Needle bearings in a steering joint each need a closed housing that also serves as the outer race. Measure from the joint's centre along the bearing axis.

- Ear: 16 mm reamed bore, faces at 14.5 and 20.5 mm. The housing is pushed in from outside and held by ear metal staked over its outer rim, so nothing may stand above the ear.
- Journal: 10.19 mm diameter from 9 to 18 mm, then a crown of 8 mm radius reaching 19.2 mm, which bears on the closed end.
- Nineteen needles, 2 by 4.8 mm, which must stay in during handling.
- Seal: body up to 10.6 mm; a soft skirt, 15.6 mm outside and 14 mm inside, its tip bevelled inside to 15.1 mm, reaches 12.4 mm when free. The housing's mouth must spread it without cutting it.
- Load 1.96 kN sideways, oscillating; greased for life.
- 200,000 a year.

At 200,000 a year a drawn cup beats a turned ring with a separate cap. It is 1 mm 16MnCr5 sheet, ironed to a 0.92 mm wall and case hardened for the needles.

- **Fit:** it is 16.04 mm outside, 0.04 mm tight, and takes its final roundness from the ear. The race is 14.2 mm, which leaves 0.01 mm of play before pressing.
- **Closed end:** the base is domed, 14 mm radius inside, and meets the 8 mm crown only in the middle, at 19.2 mm. Its top is at 20.2 mm, 0.3 mm below the ear's face. The rim's 1.3 mm corner gives the stakes something to hold.
- **Mouth:** it stands at 11.7 mm, 1.1 mm clear of the seal's body. The rim is thinned to 0.5 mm, kept soft, and curled in over the needles after filling. The curl holds them only endways: their ring has 0.16 mm of slack, enough for a dry needle to drop inward, so they are set in the grease, which keeps them in place during handling. The curl's 1 mm outer radius spreads the skirt smoothly, and its edge clears the journal by 0.4 mm.

The part in OpenSCAD (millimetres):

```openscad
// Cup, measured from its mouth at z = 0, which stands 11.7 mm from the joint's centre; its closed end is toward +z.

$fn = 96;

BORE_D = 16;
CUP_HEIGHT = 7.8;
CUP_SHEET = 1;
CUP_PRESS = 0.04;
CUP_CORNER = 1.3;
DOME_R = 15;
DOME_TOP = 8.5;
DOME_GROOVE = 0.4;
CUP_D = BORE_D + CUP_PRESS;
RACE_D = 14.2;  // the wall is ironed to size
RACE_Z = 1.6;
LIP_T = 0.5;  // the rim is ironed thinner, and curled up to the needles' ends
LIP_R = 1;
LIP_CURL = 130;
LIP_LEG = 1.1;
NEEDLE_L = 4.8;
NEEDLE_Z = 1.5;

thin = CUP_D / 2 - LIP_T;

function polar(center, radius, angle) = center + radius * [cos(angle), sin(angle)];

// The points of an arc, without its first.
function arc(center, radius, from, to) =
    let (n = ceil(abs(to - from) / 360 * $fn))
    [for (i = [1:n]) let (t = i / n) polar(center, radius, from * (1 - t) + to * t)];

function reverse(points) = [for (i = [len(points) - 1:-1:0]) points[i]];

// The line of the cup's base, inset into the sheet: from the wall over the raised ring and through the groove to the top of the dome.
function cup_base(inset) =
    let (
        corner = [CUP_D / 2 - CUP_CORNER, CUP_HEIGHT - CUP_CORNER],
        dome = [0, DOME_TOP - DOME_R],
        a = CUP_CORNER + DOME_GROOVE,
        b = DOME_R + DOME_GROOVE,
        c = norm(corner - dome),
        aim = atan2(corner[1] - dome[1], corner[0]) + acos((b * b + c * c - a * a) / (2 * b * c)),
        groove = polar(dome, b, aim),
        turn = atan2(groove[1] - corner[1], groove[0] - corner[0])
    )
    [
        [CUP_D / 2 - inset, corner[1]],
        each arc(corner, CUP_CORNER - inset, 0, turn),
        each arc(groove, DOME_GROOVE + inset, turn + 180, aim + 180),
        each arc(dome, DOME_R - inset, aim, 90)
    ];

// The line of the rim's curl, from the wall to the end of its leg.
function lip_curl(radius) =
    let (
        center = [CUP_D / 2 - LIP_R, LIP_R],
        end = polar(center, radius, -LIP_CURL)
    )
    [
        [center[0] + radius, center[1]],
        each arc(center, radius, 0, -LIP_CURL),
        polar(end, LIP_LEG, -LIP_CURL - 90)
    ];

module cup() {
    rotate_extrude()
        polygon([
            each cup_base(0),
            each reverse(cup_base(CUP_SHEET)),
            [RACE_D / 2, NEEDLE_Z + NEEDLE_L],
            [RACE_D / 2, RACE_Z],
            [thin, RACE_Z - 0.4],
            each lip_curl(LIP_R - LIP_T),
            each reverse(lip_curl(LIP_R))
        ]);
}

cup();
```
